- Purpose: turns a winch wheel from a hand crank, and holds the load by itself when the crank is let go.
- Wheel: bronze, 32 teeth, module 2, pressure angle 20°, 68.2 mm outside, right-hand helix of 4.8°. Its axis crosses at 90°, 44.1 mm away. One turn of the crank moves it by one tooth.
- Datum: the point on the worm's axis opposite the wheel's middle.
- Two bronze bearings, 12 mm bore and 14 mm wide, are centred 27 mm either side of the datum. They also take the thrust.
- The crank's hub has a 12 mm bore and lies from 46 to 68 mm to the left. A 4 mm pin crosses it at 57 mm.
- Loads: 772 N of thrust; 40 N by hand on a 125 mm crank.
- Greased monthly, indoors. 600 a year.

One start and a small lead angle make the worm hold its load. The centre distance less the wheel's 32.1 mm pitch radius leaves a 24 mm pitch diameter, and with module 2 the lead angle is 4.8°, low enough to lock on greased bronze.

Thread, core and shaft are turned in one piece from C45, then blackened. The thread is 28 mm outside and 36 mm long. Less its 2 mm end chamfers, 32 mm stay full, which is the chord over which the wheel's teeth can reach it.

An 18 mm core ends 0.1 mm short of each bearing, so its shoulders pass the thrust into the bearing faces. The journals are 11.95 mm. On the left the shaft runs on to 66 mm, into the crank's hub, with a reamed 3.98 mm hole for the pin. At 5 N·m the pin, cut in two places, sees about 33 MPa in shear.

The part in build123d (millimetres):

```python
"""Worm. One start, right-handed; it locks itself. From the datum, with its axis along z: the brief's left is -z, where the crank sits."""

from math import asin, cos, pi, radians, sin, tan
from build123d import *

WINCH_X = -431
WORM_MODULE = 2
WORM_D = 24
WORM_L = 36
PRESSURE_ANGLE, LEAD_ANGLE = 20, asin(WORM_MODULE / WORM_D)
WORM_LEAD = pi * WORM_MODULE / cos(LEAD_ANGLE)
WORM_TIP, WORM_ROOT = WORM_D / 2 + WORM_MODULE, WORM_D / 2 - 1.25 * WORM_MODULE
WORM_GAP = WORM_LEAD / 2 - (WORM_D - 2 * WORM_ROOT) * tan(radians(PRESSURE_ANGLE))
JOURNAL_D = 12
WORM_BEARING_X = 27
WORM_BEARING_W = 14
CRANK_X = -477
CRANK_HUB = 22
CRANK_LEAN = 35
CRANK_PIN_HOLE = 3.98
CRANK_PIN_Z, CRANK_PIN_WAY = CRANK_X - CRANK_HUB / 2 - WINCH_X, Vector(sin(radians(CRANK_LEAN)), cos(radians(CRANK_LEAN)))
UP = (0, 0, 1)
ORIGIN = (0, 0, 0)


def outline(corners, plane=Plane.XY):
    """A closed outline through corners (x, y) or (x, y, radius)."""
    if sum(a[0] * b[1] - b[0] * a[1] for a, b in zip(corners, corners[1:] + corners[:1])) < 0:
        corners = corners[::-1]
    with BuildSketch(plane) as sketch:
        Polygon(*[c[:2] for c in corners], align=None)
        for x, y, radius in [c for c in corners if len(c) == 3]:
            fillet(sketch.vertices().sort_by_distance((x, y, 0))[0], radius)
    return sketch.sketch


def disc(d, plane):
    with BuildSketch(plane) as sketch:
        Circle(d / 2)
    return sketch.sketch


def rims(part, d, *heights):
    """The round edges of that diameter, at those heights if any are given."""
    return [e for e in part.edges().filter_by(GeomType.CIRCLE) if abs(2 * e.radius - d) < 0.001 and (not heights or any(abs(e.arc_center.Z - z) < 0.001 for z in heights))]


def boss(d, length, at=ORIGIN, way=UP):
    extrude(disc(d, Plane(at, z_dir=way)), length)


def bore(d, depth, at=ORIGIN, way=UP):
    extrude(disc(d, Plane(at, z_dir=way)), depth, mode=Mode.SUBTRACT)


def worm_blank():
    shoulder, journal = WORM_BEARING_X - WORM_BEARING_W / 2 - 0.1, JOURNAL_D - 0.05
    near, far = CRANK_X - CRANK_HUB + 2 - WINCH_X, WORM_BEARING_X + WORM_BEARING_W / 2
    with BuildPart() as part:
        boss(journal, far - near, (0, 0, near))
        chamfer(rims(part, journal), 0.8)
        Cylinder(9, 2 * shoulder)
        Cylinder(WORM_TIP, WORM_L, rotation=(0, 0, 90))
        chamfer(rims(part, 2 * WORM_TIP), WORM_MODULE)
    return part.part


blank = worm_blank()
flank = [(r, WORM_GAP / 2 + (r - WORM_ROOT) * tan(radians(PRESSURE_ANGLE))) for r in (WORM_ROOT, WORM_TIP + 0.5)]
gap = outline(flank + [(r, -z) for r, z in reversed(flank)], Plane.XZ).face()
one_turn = Solid.sweep(gap, Edge.make_helix(WORM_LEAD, WORM_LEAD, WORM_D / 2), is_frenet=True)
with BuildPart() as part:
    add(blank)
    for k in range(-4, 4):
        add(Pos(0, 0, k * WORM_LEAD) * one_turn, mode=Mode.SUBTRACT)
    bore(CRANK_PIN_HOLE, 2 * JOURNAL_D, Vector(0, 0, CRANK_PIN_Z) - CRANK_PIN_WAY * JOURNAL_D, CRANK_PIN_WAY)

result = part.part
```
